A pallet lift's beam is a channel folded from 4 mm sheet, open side down. Near each end a vertical guide post hangs from its top. The sheet alone is too thin to hold the post square, so please design a reinforcement for that joint.

From the post's axis:
- The beam's top is flat inside for 72 mm to either side, and its side walls stand at 77 mm.
- The post's round flange is 44 mm across. It bears 5 mm below the sheet's underside.
- A 16 mm spigot on the post reaches up through the joint into the sheet.
- Four M5 screws come down from the beam's top into the flange, on a 24 mm square.

When the robot brakes, the pallet pushes the beam along with about 1 kN, and one post may have to take it all. Indoors, painted. 1600 a year.

The post's flange leaves 5 mm under the sheet, so the pad is 5 mm plate, in S355. With the sheet it makes a 9 mm seat for the spigot, and 1 kN on 16 x 9 mm is only 7 MPa. The spigot takes the braking force, and the screws hold the flange against tipping.

The pad is 140 mm wide, so it ends 7 mm short of each wall and clears the bend. Bending from the post thus goes out close to the walls, not into the middle of the thin top. Along the beam it measures 60 mm, 8 more than the flange at each end.

The outline is laser cut. The 16 mm bore and the 5.5 mm screw holes are made only after welding, together with the beam's, so that the posts stand at the right distance. At least 6 mm of steel stays between bore and screws.

The part in CadQuery (millimetres):

```python
"""Post pad."""

import cadquery as cq

CHANNEL_W = 140
BEAM_PAD_T = 5
POST_HEAD = 44
POST_SPIGOT = 16
POST_SCREWS = (24, 24)
CLEAR = {3: 3.4, 4: 4.5, 5: 5.5, 6: 6.6, 8: 9, 10: 11, 12: 13.5}


def make_post_pad():
    return (
        cq.Workplane("XY")
        .box(CHANNEL_W, POST_HEAD + 16, BEAM_PAD_T, centered=(True, True, False))
        .edges("|Z")
        .fillet(6)
        .faces(">Z")
        .workplane(origin=(0, 0, BEAM_PAD_T))
        .hole(POST_SPIGOT)
        .faces(">Z")
        .workplane(origin=(0, 0, BEAM_PAD_T))
        .rarray(*POST_SCREWS, 2, 2)
        .hole(CLEAR[5])
    )


result = make_post_pad()
```
